A welding transformer's core is a stack of loose steel laminations. Two equal frames, one on each side, must press it together, carry it and let a hoist lift it. Datum: the middle of the core's face.

- Core: 200 mm wide, 240 mm high, 110 mm thick. With its windings it weighs about 45 kg.
- Four M8 bolts pass through core and frames, 80 mm to each side and 100 mm above and below the middle. They wear insulating sleeves of 10.5 mm outside diameter, and insulating washers of 22 mm under heads and nuts, since bolts and frames must not form a closed electrical loop.
- The windings and their insulation stand out of the face over an area 118 mm wide and 160 mm high.
- The transformer stands on two bearers level with the core's lower edge. M8 bolts go down through them 86 mm to each side, 36 mm out from the core's face.
- The cabinet is 210 mm wide inside.
- 600 frames a year.

One folded part can do all three jobs. It is a channel of 3 mm S235, laser-cut, bent twice and zinc-plated. Its web covers the core's 200 × 240 mm face, so it adds nothing to the width that has to pass into the cabinet.

A window of 124 × 162 mm lets the windings through with 3 mm free at the sides and 1 mm above and below. The rim that remains to press flat on the laminations is 38 mm wide at the sides and 33 mm above and below, where the bends' outer radius takes 6 mm. The bolt holes are 11 mm, which clears the insulating sleeves.

Both flanges are 48 mm deep. The lower one is the foot, with 11 mm holes over the bearer bolts. The upper one has the same two holes, which take the hoist's shackles. That makes the part symmetrical, so one shape serves front and back and either way up. Lifting 45 kg bends the flanges with only about 25 MPa, averaged over their width.

The part in CadQuery (millimetres):

```python
"""Clamp frame. The lower flange is the foot; the holes of the upper one take the hoist's shackles.

The origin is the middle of the core's face; y is up and z points away from the core.
"""

import cadquery as cq

HEIGHT = 1000
T = 3  # the frame's sheet, and its inside bend radius
TONGUE = 80
CORE_BOLTS = [(x * TONGUE, z * 1.25 * TONGUE) for x in (-1, 1) for z in (-1, 1)]
CORE_HOLE = 11
FRAME_W, FRAME_WINDOW, FRAME_FOOT, MOUNT_X, MOUNT_OUT, MOUNT_HOLE = 200, (124, 162), 48, 86, 36, 11


def holes(points, d, plane="XY"):
    """Cutters for through holes."""
    return cq.Workplane(plane).pushPoints(points).circle(d / 2).extrude(HEIGHT, both=True)


FRAME_MOUNTS = [(x * MOUNT_X, MOUNT_OUT) for x in (-1, 1)]

inside = (
    cq.Workplane("XY", origin=(0, 0, T))
    .box(FRAME_W, 3 * TONGUE - 2 * T, FRAME_FOOT - T, centered=(True, True, False))
    .edges("|X and <Z")
    .fillet(T)
)
window = cq.Workplane("XY").rect(*FRAME_WINDOW).extrude(T).edges("|Z").fillet(T)

result = (
    cq.Workplane("XY")
    .box(FRAME_W, 3 * TONGUE, FRAME_FOOT, centered=(True, True, False))
    .edges("|X and <Z")
    .fillet(2 * T)
    .cut(inside)
    .cut(window)
    .cut(holes(CORE_BOLTS, CORE_HOLE))
    .cut(holes(FRAME_MOUNTS, MOUNT_HOLE, "XZ"))
)
```
